One side of a robot's wrist turns in a ball bearing, which has to be carried by the forearm's cheek. The cheek's bore is larger than the bearing, so that the wrist's inner parts can go in first.

Measure outward from the wrist's mid-plane.
- Cheek: 86 bore from 49 to 61, then a 103 recess up to 72; twelve M4 threads on a 94 circle, the first at 15°.
- Bearing: 40 × 52 × 7, from 57 to 64, pressed in from the inner side.
- Lip seal: 40 × 52 × 5, from 50.5 to 55.5.
- The wrist's face turns at 48. Its 40 mm journal ends at 65.
- A belt runs across from 76 outward; screw heads are 4 high.
- Radial load up to 2.5 kN, swinging 130° each way.
- IP67 between cap and cheek.
- Annual quantity 400.

What matters is that the bearing sits true to the cheek's bore. The spigot and the bearing seat are therefore turned in one chucking, from 6061 aluminium. At 2.5 kN the bearing presses on its seat with 2500 / (52 × 7) = 7 MPa, which aluminium bears.

The spigot is 85.96 across and 11 mm long. It starts at 50, 2 mm clear of the turning wrist. A 102 flange, 7 mm thick, lies in the recess and takes twelve M4 screws. Their heads end at 72, and the belt passes 4 mm further out.

From the inner side a single bore of 51.98, 14 mm deep, takes first the bearing and then the seal, both as a press fit. It ends at a shoulder with a 47 hole, which holds the outer ring and clears the journal.

A groove 2 mm wide in the spigot, 83.5 at its floor, takes an O-ring with a 1.5 mm cord. The cheek's bore squeezes it by 17%.

The model, in FreeCAD:

```python
"""Bearing cap. z points outward from the inner end of the spigot, which lies 50 mm from the wrist's mid-plane."""

import math
import FreeCAD as App
import Part
from FreeCAD import Vector

PLAY = 0.04
TIGHT = 0.02  # the seat of a pressed bearing ring is so much under it


def polar(r, angle, x=0, y=0):
    return (x + r * math.cos(math.radians(angle)), y + r * math.sin(math.radians(angle)))


def ring(pcd, count, start=0):
    return [polar(pcd / 2, start + 360 * k / count) for k in range(count)]


def turned(profile):
    """Revolves a half section, given as (radius, z) corners."""
    points = [Vector(r, 0, z) for r, z in profile]
    face = Part.Face(Part.makePolygon(points + points[:1]))
    return face.revolve(Vector(0, 0, 0), Vector(0, 0, 1), 360)


CLEAR = {3: 3.4, 4: 4.5, 5: 5.5, 6: 6.6, 8: 9, 10: 11, 12: 13.5}

CHEEK_BORE = 86
CHEEK_SEAT = 61
CHEEK_HOLES = ring(94, 12, 15)
FLANGE5_D = 102
FLANGE5_T = 7
BEARING5 = (40, 52, 7)
BEARING5_Y = 57
CAP_Y = 50
CAP_L = CHEEK_SEAT + FLANGE5_T - CAP_Y
CAP_RING, CAP_GROOVE = (83.5, 1.5), (4, 6)  # O-ring on the spigot, squeezed by 17%, and the ends of its groove

edge = 0.5  # chamfer of the edges that stand out
spigot_r = (CHEEK_BORE - PLAY) / 2
flange_r = FLANGE5_D / 2
flange_z = CHEEK_SEAT - CAP_Y
seat_r = (BEARING5[1] - TIGHT) / 2
seat_z = BEARING5_Y + BEARING5[2] - CAP_Y
bore_r = 47 / 2

cap = turned([
    # outside, upward
    (spigot_r - edge, 0),
    (spigot_r, edge),
    (spigot_r, flange_z),
    (flange_r - edge, flange_z),
    (flange_r, flange_z + edge),
    (flange_r, CAP_L - edge),
    (flange_r - edge, CAP_L),
    # bore, downward
    (bore_r + edge, CAP_L),
    (bore_r, CAP_L - edge),
    (bore_r, seat_z + edge),
    (bore_r + edge, seat_z),
    (seat_r, seat_z),
    (seat_r, edge),
    (seat_r + edge, 0),
])

groove = turned([
    (CAP_RING[0] / 2, CAP_GROOVE[0]),
    (CHEEK_BORE, CAP_GROOVE[0]),
    (CHEEK_BORE, CAP_GROOVE[1]),
    (CAP_RING[0] / 2, CAP_GROOVE[1]),
])
cap = cap.cut(groove)

# cheek screws
screws = [Part.makeCylinder(CLEAR[4] / 2, FLANGE5_T + 0.4, Vector(x, y, flange_z - 0.2)) for x, y in CHEEK_HOLES]
cap = cap.cut(Part.makeCompound(screws))

result = cap
Part.show(result)
```
